Behind the rotary handle of a chiller's 200 V main breaker, a plate on the steel front panel guides the handle and stops it at off and on; it must not feed a fire, and 400 are needed a year. From the handle's axis, seen from the front, it is held by M4 screws on a 78 mm square and may reach 64 mm to each side; a 16 mm spigot turns in it, and an 8 mm pin at 19 mm radius, ending 0.5 mm off the panel, swings 90° from the bottom (off) to the left (on), where a hand may force it with 6 N·m. The 52 mm hub turns 3.4 mm off the panel, and at off a 5 × 2.5 mm lock bolt passes into the panel, centred 19.7 mm right and 2.55 mm up.

Every opening runs straight through or faces the front, so a plain two-part mould without slides makes the plate complete. Flame-rated polycarbonate suits the place in front of a live breaker and takes knocks.

The plate is 104 mm square and 4 mm thick. A round dial in the middle is sunk to 3.2 mm, so the hub runs 0.2 mm above it and its lower edge is hidden below the plate's face.

The spigot turns in a 16.5 mm hole. The pin runs in a curved slot 8.6 mm wide, whose ends stop it 0.1 mm past off and on, so the breaker reaches both positions first. Forced with 6 N·m, the pin presses with 6 / 0.019 = 316 N. On 8 × 1.9 mm of straight slot wall that is 21 MPa, well within what polycarbonate bears.

The lock bolt has a 6 × 3.5 mm hole. Countersinks keep the screw heads flush. The outer edges have 2° of draft.

CAD program (FreeCAD, mm):

```python
"""Handle plate."""

import math
import FreeCAD as App
import Part
from FreeCAD import Vector

Z = Vector(0, 0, 1)
SIDES = (-1, 1)
CLEAR_M4 = 4.5
DRAFT = 1
GAP = 0.3
PLATE_W, PLATE_T, PLATE_SCREWS, DIAL_D, DIAL_Z = 104, 4, 78, 76, 3.2
GRIP_H = 14
SPIGOT_D = 16
STOP_PIN_R = 19
HANDLE_TURN = 90
STOP_PIN_D = 8
HANDLE_WALL = 3
MOULD_R = 1.2
LOCK_T = 2.5
LOCK_PLAY = 0.2
BOLT_XS = (17.2, 22.2)
GRIP_ROOF = GRIP_H / 2 - HANDLE_WALL
PLAY = 0.1


def corners(size, z=0):
    return [Vector(u * size[0] / 2, v * size[1] / 2, z) for u in SIDES for v in SIDES]


def grown(size, by):
    return size[0] + by, size[1] + by


KEEP_AT, KEEP = Vector(sum(BOLT_XS) / 2, GRIP_ROOF - LOCK_PLAY - LOCK_T / 2, 0), grown((BOLT_XS[1] - BOLT_XS[0], LOCK_T), 5 * LOCK_PLAY)  # the bolt's way through hub, plate and panel
HANDLE_SCREWS = corners((PLATE_SCREWS, PLATE_SCREWS), PLATE_T)


def outline(size, r, z):
    """A rectangle with round corners, as a wire at height z."""
    x, y = size[0] / 2 - r, size[1] / 2 - r
    arcs = [Part.makeCircle(r, Vector(u * x, v * y, z), Z, a, a + 90)
            for u, v, a in ((1, 1, 0), (-1, 1, 90), (-1, -1, 180), (1, -1, 270))]
    edges = []
    for arc, following in zip(arcs, arcs[1:] + arcs[:1]):
        edges += [arc, Part.makeLine(arc.Vertexes[-1].Point, following.Vertexes[0].Point)]
    return Part.Wire(edges)


def pad(size, r, height, draft=0):
    """A rectangle with round corners, from z = 0 to a height; with draft it narrows that way."""
    inset = height * math.tan(math.radians(draft))
    return Part.makeLoft([outline(size, r, 0), outline(grown(size, -2 * inset), r - inset, height)], True, True)


def polar(r, angle):
    return Vector(r * math.cos(math.radians(angle)), r * math.sin(math.radians(angle)), 0)


hole, short = SPIGOT_D / 2 + 0.25, math.degrees((GAP - PLAY) / STOP_PIN_R)

plate = pad((PLATE_W, PLATE_W), 6, PLATE_T, draft=2 * DRAFT)
plate = plate.makeFillet(0.8, [e for e in plate.Edges if e.CenterOfMass.z > PLATE_T - 1e-3])

# spigot hole and dial recess, with their round corners
dial, lip, cove, diagonal = DIAL_D / 2, 0.8, PLATE_T / 2, math.sqrt(0.5)
profile = Part.Wire([
    Part.makePolygon([
        Vector(dial, 0, DIAL_Z + cove),
        Vector(dial, 0, 2 * PLATE_T),
        Vector(0, 0, 2 * PLATE_T),
        Vector(0, 0, 0),
        Vector(hole, 0, 0),
        Vector(hole, 0, DIAL_Z - lip),
    ]),
    Part.Arc(
        Vector(hole, 0, DIAL_Z - lip),
        Vector(hole + lip * (1 - diagonal), 0, DIAL_Z - lip * (1 - diagonal)),
        Vector(hole + lip, 0, DIAL_Z),
    ).toShape(),
    Part.makeLine(Vector(hole + lip, 0, DIAL_Z), Vector(dial - cove, 0, DIAL_Z)),
    Part.Arc(
        Vector(dial - cove, 0, DIAL_Z),
        Vector(dial - cove * (1 - diagonal), 0, DIAL_Z + cove * (1 - diagonal)),
        Vector(dial, 0, DIAL_Z + cove),
    ).toShape(),
])
plate = plate.cut(Part.Face(profile).revolve(Vector(0, 0, 0), Z, 360))

# the handle's pin runs here, from off to on
start, end = 270 - HANDLE_TURN + short, 270 - short
slot_r = STOP_PIN_D / 2 + GAP
slot = Part.Wire([
    Part.makeCircle(STOP_PIN_R + slot_r, Vector(0, 0, 0), Z, start, end),
    Part.makeCircle(slot_r, polar(STOP_PIN_R, end), Z, end, end + 180),
    Part.makeCircle(STOP_PIN_R - slot_r, Vector(0, 0, 0), Z, start, end),
    Part.makeCircle(slot_r, polar(STOP_PIN_R, start), Z, start + 180, start + 360),
])
plate = plate.cut(Part.Face(slot).extrude(Vector(0, 0, PLATE_T)))
# the slot's rim is made of open arcs, the other edges of the dial's floor are full circles
rim = [e for e in plate.Edges if abs(e.CenterOfMass.z - DIAL_Z) < 1e-3 and len(e.Vertexes) == 2]
plate = plate.makeFillet(0.8, rim)

plate = plate.cut(pad(KEEP, MOULD_R, PLATE_T, draft=-DRAFT).translated(KEEP_AT))

screw_r, head_r = CLEAR_M4 / 2, 4.5
sink = head_r - screw_r  # depth of a 90 degree countersink
for point in HANDLE_SCREWS:
    plate = plate.cut(Part.makeCylinder(screw_r, 3 * PLATE_T, point - Z * (2 * PLATE_T)))
    plate = plate.cut(Part.makeCone(screw_r, head_r, sink, point - Z * sink))

result = plate
Part.show(result)
```
